We need the cover that closes a small servo from below. Take the middle of its underside as datum, x lengthwise, z up, in mm.

It meets the next case section at z 3.5, outline 40.5x20.6, where a gasket 0.5 wide runs on a 38.95x19.15 path. Ribs of that section reach 1.0 down inside it, within 37.5x17.7.

Four screws, 2x20 with heads 4x1.6, clamp everything on 35.2x15.5. Their tips end at z 21.7, and an O-ring 2x0.5 goes under each head.

At the -x end a soft strain relief passes the wall, centred at z 2.3. Its neck is 5.9x2.7 before squeezing, and 1.5 long between its flanges.

Inside, a circuit board has its underside at z 3.0 and needs pressing upward by a foam pad 8x10x2.5. Motor tags at the other end reach down to z 1.3.

Nothing may stand below z 0. Splashes and dust; 30,000 a year.

The tags at z 1.3 set the floor: at 1.1 thick it clears them by 0.2. The foam pad then has 1.9 between floor and board, and is squeezed by a quarter.

I mould the tray in glass-filled PBT, with walls of about 1.5 at the seam. That gives the gasket a flat face to press on and suits the neck of the strain relief. The inside is 37.6x17.8 there, so the neighbour's ribs locate it with 0.05 of play.

The screws' length puts their seats at z 1.7, and the heads end 0.1 above the underside. Under each head a recess 0.4 deep squeezes the O-ring by a fifth. Posts round the screws rise to the seam, which leaves 1.4 over those recesses. Steps round the posts rise to z 2.75: they wall in the heads by 0.6 and still clear the board. Outside, the corners are set back by 0.7.

The notch is 5.2x2.4 and open at the top. The strain relief drops in, and the seam closes on it.

The part in CadQuery (millimetres):

```python
"""Bottom case."""

import math
import cadquery as cq

LENGTH, WIDTH, CORNER = 40.8, 20.9, 1.4  # of the whole servo case at z EAR_LOW, where it is widest; the draft narrows it toward this cover
DRAFT = 0.6
SEAM_LOW = 3.5
SEAM_BREAK = 0.12
EAR_LOW = 16.4
RELIEF_X, RELIEF_Y, RELIEF_H = 15.5, 5.8, 0.7  # the floor's corners are set back for the screw heads
FLOOR = 1.1
BOARD_ROOM = (37.5, 17.7)  # inside the next case section, at the seam; this cover is wider by SLIP on every side
SLIP = 0.05
COVE = 0.4
SCREW_PITCH = (35.2, 15.5)
SCREW_D = 2
SCREW_HEAD = 4
SCREW_SEAT = 1.7
SCREW_CLEAR = 2.2
COLUMN_R = 2.0
STEP_R = 2.7
SCREW_GLAND = (0.6, 0.4)
BOARD_Z = 3.0
BOARD_FREE = 0.25
NECK_W = 5.2
NECK_H = 2.4
LEAN = math.tan(math.radians(DRAFT))


def inset(z):
    """How far the draft has drawn the case's outside in at this height."""
    return abs(z - EAR_LOW) * LEAN


def rounded_rect(length, width, radius, z=0):
    """A level rectangle with rounded corners, ready to extrude."""
    outline = cq.Sketch().rect(length, width).vertices().fillet(radius)
    return cq.Workplane("XY", origin=(0, 0, z)).placeSketch(outline)


def four(body, dx, dy):
    """Four copies of a body, dx and dy apart."""
    return cq.Workplane("XY").rarray(dx, dy, 2, 2).eachpoint(lambda loc: body.val().moved(loc))


def corner_posts(post_r, top, reach=4):
    """Four posts round the screws, each run out into its corner. They stand on the floor and have radius post_r at the top."""
    x, y = (pitch / 2 + (reach - post_r) / 2 for pitch in SCREW_PITCH)
    spread = (top - FLOOR) * LEAN
    side = reach + post_r + 2 * spread
    post = rounded_rect(side, side, post_r + spread, FLOOR).extrude(top - FLOOR, taper=DRAFT)
    return four(post, 2 * x, 2 * y)


def tray_room():
    """The hollow of the bottom case. The steps round its posts cover the screw heads."""
    return (
        cq.Workplane("XY", origin=(0, 0, SEAM_LOW))
        .rect(BOARD_ROOM[0] + 2 * SLIP, BOARD_ROOM[1] + 2 * SLIP)
        .extrude(FLOOR - SEAM_LOW, taper=DRAFT)
        .cut(corner_posts(COLUMN_R + 0.1 - SLIP, SEAM_LOW))
        .cut(corner_posts(STEP_R, BOARD_Z - BOARD_FREE))
        .faces("<Z")
        .edges()
        .fillet(COVE)
    )


def relief_notch():
    spread = 2 * NECK_H * LEAN
    return (
        cq.Workplane("XY", origin=(-LENGTH / 2, 0, SEAM_LOW))
        .rect(4 + spread, NECK_W + spread)
        .extrude(-NECK_H, taper=DRAFT)
    )


def screw_seats():
    head, seal, floor = SCREW_HEAD / 2 + 0.08, SCREW_D / 2 + SCREW_GLAND[0], SCREW_SEAT + SCREW_GLAND[1]
    seat = (
        cq.Workplane("XZ")
        .polyline([
            (0, 0), (head + 0.05, 0), (head, SCREW_SEAT), (seal, SCREW_SEAT), (seal, floor),
            (SCREW_CLEAR / 2, floor), (SCREW_CLEAR / 2, SEAM_LOW), (0, SEAM_LOW),
        ])
        .close()
        .revolve(360, (0, 0, 0), (0, 1, 0))
    )
    return four(seat, *SCREW_PITCH)


case = (
    rounded_rect(
        LENGTH - 2 * inset(SEAM_LOW), WIDTH - 2 * inset(SEAM_LOW), CORNER - inset(SEAM_LOW), SEAM_LOW
    )
    .extrude(-SEAM_LOW, taper=DRAFT)
    .faces(">Z")
    .edges()
    .chamfer(SEAM_BREAK)
)

corner = rounded_rect(8, 8, 2).extrude(RELIEF_H, taper=3)
case = case.cut(four(corner, 2 * (RELIEF_X + 4), 2 * (RELIEF_Y + 4)))
case = (
    case.edges()
    .filter(
        lambda e: e.BoundingBox().zlen < 0.01
        and e.Center().z < RELIEF_H + 0.01
        and (abs(e.Center().x) > LENGTH / 2 - 1 or abs(e.Center().y) > WIDTH / 2 - 0.5)
    )
    .fillet(0.25)
)
case = case.cut(tray_room())
# The notch for the strain relief, and the screws' seats with room for their seals
case = case.cut(relief_notch()).cut(screw_seats())

result = case
```
